Four motor bridges on a circuit board give off about 5 W together, in a row across the board. An aluminium plate lies parallel to the board's underside, 3.24 mm away, and this part has to bring the heat across. Datum: the plate's centre, y toward the motor sockets.

- The gap varies by a few tenths, and the board must not be bent.
- Free strip: y 6 to 20.5, x −30 to 30. Notches in plate and board lie on one side of it, and solder legs on the other.
- Temperature difference across the gap: at most 20 K at 5 W.
- It must insulate: the board's copper carries up to 20 V and the plate is bare.
- It stays in place while the board is fitted from below.
- 120 a year.

Only a soft, insulating filler can touch both faces when the gap varies, so this is a filled silicone gap pad of 3 W/m·K, cut from sheet by laser.

The sheet is 4 mm thick. In a 3.24 mm gap it is squeezed by about a fifth, enough to keep contact if the gap is a few tenths wider, and soft enough to spare the board.

The pad is 47 × 9 mm. Its resistance is 0.00324 / (3 × 0.047 × 0.009) = 2.6 K/W, so 5 W makes about 13 K, inside the 20 K allowed. Centred at y 12, it covers y 7.5 to 16.5 and keeps off the notches and the solder legs, with room to bulge when squeezed.

The corners have a 2 mm radius. The pad's own tack holds it to the plate while the board goes on.

The model, in build123d:

```python
"""Thermal pad. The origin is the pad's own centre, which lies at y 12 from the plate's centre; z = 0 is the face on the plate, and +z points to the board."""

from build123d import *

PAD_W = 47
PAD_L = 9
PAD_R = 2
PAD_T = 4

with BuildPart() as pad:
    with BuildSketch():
        RectangleRounded(PAD_W, PAD_L, PAD_R)
    extrude(amount=PAD_T)

result = pad.part
```
